A solar module lies on two 30 mm wide bearers, each with an 8 mm slot along its top, and is held at four places. This part is the base of each holder. It stands on the bearer, fixed to an M6 slot nut, with one face against the module's frame. A jaw of 80 x 40 x 6 angle lies over it: the shelf reaches 10 mm over the frame, and the leg slides down the base's back. An M8 x 45 screw draws the jaw down, and a spring of 15 mm outside diameter round that screw lifts it again. Frames are 30 to 50 mm high, and a 5 mm squeezed pad lies between frame and jaw. The pad pushes with up to 1,400 N. Wet ice flies about. Yearly need: 80.

The jaw sets the length. Of its 80 mm shelf, 10 mm reach over the frame and 6 mm are the leg, which leaves a 64 mm block with a little play.

That length also spares the slot nut. The pad pushes up 5 mm ahead of the front face and the block pivots on its rear edge. With the M6 screw 26 mm from the front, the nut takes 1,400 x 69 / 38 = 2.5 kN. A shorter heel would raise this.

On a 30 mm frame the jaw's underside comes down to 35 mm, so the block is 32 mm high. On a 50 mm frame the leg still overlaps its back by about 11 mm. The M8 thread runs through 26 mm of metal, 10 mm behind the front face, under a 16 mm seat for the spring. The M6 head is sunk 10 mm, out of the jaw's way.

It is milled from 6061 flat bar, 30 mm wide like the bearer, and anodised against the wet.

CAD program (CadQuery, mm):

```python
"""Module clamp. The module's frame lies against its face y = 0, and the jaw's leg bears on its back; the long heel keeps the pull on the foot screw low."""

import cadquery as cq

METRIC = {6: (1, 6.6, 11)}  # pitch, clearance hole, counterbore
MODULE_CLAMP = (30, 64, 32)
CLAMP_FOOT_Y = 26
JAW_SCREW_Y = 10
SPRING_SEAT = (16, 6)

result = (
    cq.Workplane("XY")
    .box(*MODULE_CLAMP, centered=(True, False, False))
    # foot screw: M6 clearance, counterbored from the top
    .copyWorkplane(cq.Workplane("XY", origin=(0, CLAMP_FOOT_Y, MODULE_CLAMP[2])))
    .cboreHole(METRIC[6][1], METRIC[6][2], 10)
    # jaw screw: M8 tapped through, below the spring seat
    .copyWorkplane(cq.Workplane("XY", origin=(0, JAW_SCREW_Y, MODULE_CLAMP[2])))
    .cboreHole(8, *SPRING_SEAT)
)
```
